A mower's left side frame needs its upper member, which joins the rear post to the sloping hood rail. Both neighbours are 30 mm square tubes with 2 mm walls, and all outer faces must be flush.

- Length along the top edge, corner to corner: 507 mm.
- Angle to the rear post 94.5 degrees, to the hood rail 155 degrees.
- All positions below are measured along the top edge from the rear corner, on the middle of each face.
- Outboard face: holds a 2 mm side panel by M5 screws at 155, 292 and 430 mm. The panel comes off for service.
- Inboard face: a crossbeam end with M6 tapped holes at 407 and 477 mm is screwed on from outboard. The cap heads are 10 mm across.
- Underside: loom clips for 6.5 mm holes at 365 and 455 mm.
- It carries under 10 kg, outdoors.
- 300 a year.

The neighbours are 30 mm tube, so the same S235 tube with 2 mm walls gives flush faces and equal walls at the welds. The load is small.

Each end is sawn to half the change of direction: 42.75 degrees at the post and 12.5 degrees at the hood rail. The cut faces then match and close the tubes.

A 2 mm wall holds barely two and a half turns of an M5 thread, too few for a panel that is often removed. The outboard wall therefore has 7 mm holes for rivet nuts.

The crossbeam's screws must clamp only the inboard wall, since a screw through both would squeeze the tube. That wall has 6.6 mm holes, and the outboard wall has 11 mm holes that pass head and key.

The two 6.5 mm clip holes go through the underside only. All holes are drilled once the frame is welded, so that weld distortion does not shift them.

The model, in CadQuery:

```python
"""Left top rail."""

import math
import cadquery as cq

TUBE, TUBE_WALL, TUBE_CORNER = 30, 2, 4  # square tubes
CLEAR = {3: 3.4, 4: 4.5, 5: 5.5, 6: 6.6, 8: 9, 10: 11, 12: 13}  # clearance holes
LEAN, TOP_SLOPE, HOOD_SLOPE = 5, 9.5, 15.5
TOP_RAIL_L = 507
TOP_RAIL_SCREWS = (155, 292, 430)  # from its rear end
BEAM_SCREWS = (407, 477)
ACCESS_D = 11
RIVET_NUT = (7, 12)
TOP_RAIL_CLIPS = (365, 455)
RAIL_CLIP_HOLE = 6.5


def tan(a):
    return math.tan(math.radians(a))


REAR_MITRE = (90 + LEAN - TOP_SLOPE) / 2
PEAK_MITRE = (TOP_SLOPE + HOOD_SLOPE) / 2


def bores(points, diameter, depth, plane="XY"):
    """Holes from the plane into its normal's direction."""
    return cq.Workplane(plane).pushPoints(points).circle(diameter / 2).extrude(depth)


def square_tube(size, length, start, end):
    """A tube along x. Its face at +y runs from 0 to length, and the mitres fall back from there."""
    inside = size - 2 * TUBE_WALL
    bore = cq.Workplane("YZ").rect(inside, inside).extrude(length).edges("|X").fillet(TUBE_CORNER - TUBE_WALL)
    tube = cq.Workplane("YZ").rect(size, size).extrude(length).edges("|X").fillet(TUBE_CORNER).cut(bore)
    back = size + 1
    mitred = (
        cq.Workplane("XY")
        .polyline([
            (-tan(start), size / 2 + 1),
            (back * tan(start), -size / 2 - 1),
            (length - back * tan(end), -size / 2 - 1),
            (length + tan(end), size / 2 + 1),
        ])
        .close()
        .extrude(size, both=True)
    )
    return tube.intersect(mitred)


def wall_holes(side, lengths, diameter):
    """Holes through the wall of a 30 mm tube that faces side * z."""
    return bores([(length, 0) for length in lengths], diameter, side * TUBE)


side = -1

result = (
    square_tube(TUBE, TOP_RAIL_L, REAR_MITRE, PEAK_MITRE)
    .cut(wall_holes(side, TOP_RAIL_SCREWS, RIVET_NUT[0]))
    .cut(bores([(v, 0) for v in TOP_RAIL_CLIPS], RAIL_CLIP_HOLE, TUBE, "XZ"))
    .cut(wall_holes(side, BEAM_SCREWS, ACCESS_D))
    .cut(wall_holes(-side, BEAM_SCREWS, CLEAR[6]))
)
```
